A chip conveyor is held to a lathe by a bracket on each side. This part stands between casing and bracket. Lengths count from the discharge end, heights from the casing's underside.

- The casing's side is upright and 225.5 mm from the conveyor's middle. Up to 121 mm high it is 3 mm sheet; from 125.5 mm up it is a 2 mm cover. The part should hold on to both.
- The bracket seats on a plane 249.5 mm from the middle. Its two M8 bolts come from outside, at 672 mm, 119 and 149 mm high, and reach up to 12 mm behind that plane.
- The belt runs inside the casing, so nobody can hold a nut there.
- From 720 mm on, the tank bay is only 480 mm wide; the part must end before it.
- A jam can pull the bracket lengthways with 1.6 kN, 274 mm from the middle.
- Emulsion runs down the casing and must not collect.
- 400 a year, one for each side.

A spacer 24 mm deep is needed that takes bolts from one side only. I fold a channel from 4 mm S235, laser-cut with its two 9 mm holes. The web faces outward, and M8 weld nuts sit behind it. The 20 mm of room inside holds nuts and bolt tips clear of the casing.

The channel stands upright, open above and below, so emulsion runs through. It is 68 mm high, from 100 to 168 mm, and so can be welded to the side frame as well as to the thinner cover. Along the casing it reaches from 644 to 716 mm, 4 mm short of the narrow bay.

The pull acts 24.5 mm outside the seat. Of its 39,200 N mm the web takes up to 42/68 beside the bolts, where 50 x 4²/6 = 133 mm³ is left: 182 MPa, under the yield of 235.

The holes lie evenly about mid-height, so the same piece, turned over, serves the other side.

CAD program (FreeCAD, mm):

```python
"""Mount block. Upright channel on the casing's side. Origin: on the wall, midway between the bolts."""

import FreeCAD as App
import Part
from FreeCAD import Vector

CLEAR = {4: 4.5, 5: 5.5, 6: 6.6, 8: 9, 10: 11, 12: 13.5}  # clearance holes
STOUT = 4
BLOCK_Y0 = 644
BLOCK_Y1 = 716
BLOCK_DEPTH = 24
MOUNT_H = 68
MOUNT_BOLT_Y = 672
MOUNT_PITCH = 30


def rounded(inset, radius):
    """Block inset from the channel's outside, with its two upright edges away from the wall rounded."""
    x = BLOCK_DEPTH - inset
    y0, y1 = BLOCK_Y0 - MOUNT_BOLT_Y + inset, BLOCK_Y1 - MOUNT_BOLT_Y - inset
    box = Part.makeBox(x, y1 - y0, MOUNT_H, Vector(0, y0, -MOUNT_H / 2))
    edges = [e for e in box.Edges if abs(e.CenterOfMass.z) < 0.01 and e.CenterOfMass.x > x - 0.01]
    return box.makeFillet(radius, edges)


# bent on an inside radius of one thickness
part = rounded(0, 2 * STOUT).cut(rounded(STOUT, STOUT))
for z in (-MOUNT_PITCH / 2, MOUNT_PITCH / 2):
    part = part.cut(Part.makeCylinder(CLEAR[8] / 2, 2 * BLOCK_DEPTH, Vector(0, 0, z), Vector(1, 0, 0)))

result = part
Part.show(result)
```
